Each wheel of a driverless vehicle reports its speed through a Hall sensor. This part turns with the hub and gives the sensor something to count.

- Hub seat: 66 mm in diameter, ending at a 70 mm shoulder, which is the datum. The seat runs 4.5 mm back from it.
- Sensor: 8 mm face, parallel to the shoulder and 4 mm behind it, centred 52 mm from the wheel's axis. It works with a gap of 0.5 to 1.5 mm and needs magnetic teeth at least 6 mm wide, with gaps as wide.
- The brake caliper begins 73 mm from the axis.
- At least 20 pulses a turn; 170 rpm at most.
- Water, grit and salt.
- 800 pieces a year.

A Hall sensor needs magnetic teeth, so the part is mild steel. A flat ring is enough, because the sensor looks at its face; it is laser-cut from 3.04 mm sheet. Against the shoulder, that leaves a gap of 1 mm.

24 slots of 6.5 mm leave teeth 7.1 mm wide at the sensor's radius. That gives 24 pulses a turn, or 68 a second at 170 rpm. The slots are open at the rim, so grit can fly out instead of packing. They start 48 mm from the axis, which leaves a closed band 15 mm wide round the bore.

The outside is 116 mm, 15 mm short of the caliper. The bore is finished to 65.92 mm and pressed on the hub, so no screws are needed. The ring is zinc-plated against water and salt; the bore's size holds with the zinc on.

CAD program (CadQuery, mm):

```python
"""Tone ring. z = 0 is the face toward the sensor; the hub's shoulder lies at z = TONE_T."""

import cadquery as cq

HUB_D = 66
TONE_T = 3.04
TONE_BORE = HUB_D - 0.08
PICKUP_R = 52


wheel = (
    cq.Workplane("XY")
    .circle((2 * PICKUP_R + 12) / 2)
    .circle(TONE_BORE / 2)
    .extrude(TONE_T)
)

slots = (
    cq.Workplane("XY")
    .polarArray(PICKUP_R + 2, 0, 360, 24)
    .rect(12, 6.5)
    .extrude(TONE_T)
)

result = wheel.cut(slots)
```
